- Presses a vacuum chamber's sliding door on its seal, and draws it 4 mm off again, by a handwheel. Clockwise must clamp, in about two turns.
- Datum: the front face of the clamped door; distances run toward the operator.
- On the door: a bronze nut from 0 to 14, which travels to 4 to 18, where the door meets the ends of its guide bushes. Behind it the door has a free hole, 18 across and 6 deep.
- In a fixed hanger: a plain bronze bush, bore 12 with a 0.5 chamfer, whose thrust face, 22 across, lies at 21.5. The hanger's front, with a 1.5 washer, ends at 39.5.
- Handwheel: bore 12, 26 deep, starting at 39.6, with an M5 set screw 8 from its back.
- Worst case: 8 N m by hand, giving about 2.7 kN.
- It must hold its place when released. Dry gas or room air.
- 30 a year.

The screw turns in the hanger without moving along it, while the nut carries the door. A right-hand thread would then pull the door off when turned clockwise, so the thread is left-handed: M16 x 2, which gives 4 mm in two turns. Its shallow lead also holds by itself.

It is turned from 304, which runs well in bronze. A 22 collar bears on the bush's thrust face and takes the clamping force: 2,700 N / 247 mm² = 11 MPa. Behind the thread a 13 mm relief lets the tool run out. There the push is 2,700 / 133 = 20 MPa.

The thread ends at 14.5, so 10.5 still engage when the door is drawn back. The nut then stops 0.5 short of the collar.

The journal is 11.96 and runs on through the handwheel. A flat 1 mm deep seats the set screw, which passes on torque and pull. Collar and journal are turned in one chucking, so that they run true.

CAD program (FreeCAD, mm):

```python
"""Clamp screw."""

import FreeCAD as App
import Part
from FreeCAD import Vector

SLIP = 0.02
CY = 110
INSIDE = 260
FLANGE_T = 20
FACE_Y = CY - INSIDE / 2 - FLANGE_T
DOOR_T = 20
DOOR_Y = FACE_Y - DOOR_T
BAR_T = 10
CARRIAGE_H = 28
SHIM_T = 5
HANGER_T = 15
HANGER_BACK = FACE_Y - BAR_T - CARRIAGE_H - SHIM_T
HANGER_Y = HANGER_BACK - HANGER_T
CLAMP_D = 16
JOURNAL = 12
THRUST_T = 1.5


def turned(profile):
    """Revolves (radius, z) corners about the z axis."""
    points = [Vector(x, 0, z) for x, z in profile]
    section = Part.Face(Part.makePolygon(points + points[:1]))
    return section.revolve(Vector(0, 0, 0), Vector(0, 0, 1), 360)


WHEEL_SEAT, WHEEL_SCREW = DOOR_Y - HANGER_Y + THRUST_T + 0.1, 8
CLAMP_COLLAR = DOOR_Y - HANGER_BACK - THRUST_T
CLAMP_RELIEF = (CLAMP_COLLAR - 7, CLAMP_COLLAR - 3)
WHEEL_FLAT, WHEEL_FLAT_ZS = 5, (WHEEL_SEAT + WHEEL_SCREW - 3, WHEEL_SEAT + WHEEL_SCREW + 3)

r, end = JOURNAL / 2 - SLIP, WHEEL_SEAT + 26
z0, z1 = CLAMP_RELIEF
screw = turned([(0, 0), (6.5, 0), (CLAMP_D / 2, 1.5), (CLAMP_D / 2, z0), (6.5, z0), (6.5, z1), (11, z1), (11, CLAMP_COLLAR), (r, CLAMP_COLLAR), (r, end - 1), (r - 1, end), (0, end)])

# the set screw's seat takes torque and pull
flat_z0, flat_z1 = WHEEL_FLAT_ZS
seat = Part.makeBox(2 * r, JOURNAL - WHEEL_FLAT, flat_z1 - flat_z0, Vector(-r, WHEEL_FLAT, flat_z0))
screw = screw.cut(seat)

result = screw
Part.show(result)
```
